The guide rails of a carton conveyor are set in and out on rods, each welded to a 5 mm rail carrier and held in a 20 mm thick post by a clamp lever from above. The post's bore is 16.2 mm; in the normal setting its inner face is 98 mm from the carrier's back and 117 mm from the rail's face, and the rail must also move 20 mm inward for narrower cartons without losing grip. A person may lean on a rail with 300 N right at one rod. It is dry indoors, and 2,400 rods are needed a year.

A plain length of 16 mm stainless bar slides in the 16.2 mm bore and welds straight to the carrier, so sawing is the only shaping it needs.

The length follows from the settings. The rod spans 98 mm to the post and 20 mm through it, and needs 20 mm more behind for the inward travel. That makes 138 mm, and I cut 140 mm. It then fills the post's full thickness at every setting.

Leaning is worst with the rail moved in by 20 mm: 300 × 137 / 402 = 102 MPa at the post's face, about half of what 304 bears before it yields. The rod has no flat or groove for the lever, so the rail can be clamped at any width.

The part in CadQuery (millimetres):

```python
"""Rail rod, where it lies in the machine: along y, with the carrier's back at y = 328 and the post's inner face at y = 230; z is up from the floor."""

import cadquery as cq

CASE_Y = 500
RAIL_POSTS_X = (-827, 29, 457, 885)
ROD_Z = 783
ROD_D = 16
RAIL_BACK = 6
RAIL_FACE = 8
RAIL_PLAY = 3
RAIL_CARRIER, ROD_L = (25, 116, 5), 140
CARTON = (400, 300, 270)

GUIDE_Y = CASE_Y - (CARTON[1] / 2 + RAIL_PLAY)
CARRIER_Y = GUIDE_Y - RAIL_FACE - RAIL_BACK - RAIL_CARRIER[2]

result = (
    cq.Workplane("XZ", origin=(RAIL_POSTS_X[0], CARRIER_Y, ROD_Z))
    .circle(ROD_D / 2)
    .extrude(ROD_L)
)
```
